- Job: sides and top of a see-through guard round a slider tower, to keep fingers off. Datum: deck level, midway between two guide rods
- Inside: a tie across the rod tops, 111 mm wide, its top 277 mm above the deck; it may steady the guard
- A flat front plate, 4 mm thick, closes the front from 21 mm ahead of the rods. A drive box, 170 mm high, stands 26 mm behind them. Above it a flat back plate, 4 mm thick, closes the back between the guard's sides, from 171 mm above the deck to the top
- An M4 screw passes through one side, level with the rods, at 86 to 126 mm above the deck in five steps of 10 mm. It sways by up to 0.7 mm
- The guard lifts off upward with that screw left in place, and the user must be able to read its setting
- M3 threads 15 mm behind the rods and 6 mm above the deck, in blocks whose outer faces are 112 mm apart
- No opening may pass a 12 mm finger
- Acid splashes; 60 made a year

One strip of clear 4 mm acrylic, laser-cut and bent hot over a form, gives both sides and the top without joints at the corners. It is annealed on the form, because the solvent cement used for the front and back plates would craze stressed edges.

The hood is 120 mm wide outside. Its sides then lie on the fixing blocks and pass the tie with 0.5 mm each, so the tie steadies the top. It is 288 mm high and 43 mm deep, ending 4 mm short of the drive box.

The screw's slot runs up from the lower edge, so the hood lifts off past the screw. It is 7 mm wide for an M4 screw that sways, ends 0.5 mm above the screw's highest place and flares to 10 mm at the mouth, still too narrow for a finger. Five engraved ticks, 10 mm apart, mark the settings. Two 3.4 mm holes take the M3 screws.

The part in OpenSCAD (millimetres):

```openscad
// Guard hood. Sides and top in one hot-bent strip. Origin on the deck, in the middle of its front edge.

$fn = 96;
eps = 0.01;

CLEAR_3 = 3.4;  // clearance hole
HEIGHT = 330;
FOOT_H = 14;
BASE_T = 28;
DECK = FOOT_H + BASE_T;
STOP_SCREW_Z = 128;
DIMPLE_PITCH = 10;
DIMPLES = 5;
STOP_TRAVEL = DIMPLE_PITCH * (DIMPLES - 1);
GUARD_FRONT = -25;
GUARD_REAR = 22;
GUARD_W = 120;
GUARD_T = 4;
GUARD_H = HEIGHT - DECK;
HOOD_X = GUARD_FRONT + GUARD_T;
HOOD_L = GUARD_REAR - HOOD_X;
STOP_SLOT_W = 7;  // the screw sways in it; open below, so that the guard lifts off with the screw left in place
STOP_SLOT_LEAD = 1.5;
STOP_SLOT_TOP = STOP_SCREW_Z + STOP_TRAVEL + 2.5;  // it stops the screw just above its highest setting
STOP_TICK_X = 5;  // a tick beside the slot for each setting of the screw
STOP_TICK = 11;
GUARD_SCREW_X = 15;
GUARD_SCREW_Z = 6;

y = GUARD_W / 2;

// A rectangle standing on the x axis, with its upper corners rounded.
module arch(w, h, r) {
    hull() {
        translate([-w / 2, 0]) square([w, h - r]);
        for (side = [-1, 1])
            translate([side * (w / 2 - r), h - r]) circle(r);
    }
}

// Section of a strip t thick, bent over the top at this inside radius.
module folded(w, h, t, radius) {
    difference() {
        arch(w, h, radius + t);
        translate([0, -eps]) arch(w - 2 * t, h - t + eps, radius);
    }
}

// The slot for the M4 screw, from the hood's lower edge upward, with a flared mouth.
module stop_slot() {
    hull()
        for (side = [-1, 1])
            translate([0, side * (STOP_SLOT_TOP - DECK - STOP_SLOT_W / 2)])
                circle(d = STOP_SLOT_W);
    circle(STOP_SLOT_W / 2 + STOP_SLOT_LEAD, $fn = 4);
}

// Places a drawing on the outside of the near side, with z pointing outward.
module near_side() {
    translate([-HOOD_X, -y, 0]) rotate([90, 0, 0]) children();
}

difference() {
    rotate([90, 0, 90])
        linear_extrude(HOOD_L)
            folded(GUARD_W, GUARD_H, GUARD_T, GUARD_T);

    near_side()
        translate([0, 0, -GUARD_T - eps])
            linear_extrude(GUARD_T + 2 * eps)
                stop_slot();

    near_side()
        for (i = [0 : DIMPLES - 1])
            translate([STOP_TICK_X, STOP_SCREW_Z - DECK + i * DIMPLE_PITCH - 0.1, -0.3])
                cube([STOP_TICK, 0.2, 0.3 + eps]);

    translate([GUARD_SCREW_X - HOOD_X, y + eps, GUARD_SCREW_Z])
        rotate([90, 0, 0])
            cylinder(h = GUARD_W + 2 * eps, d = CLEAR_3);
}
```
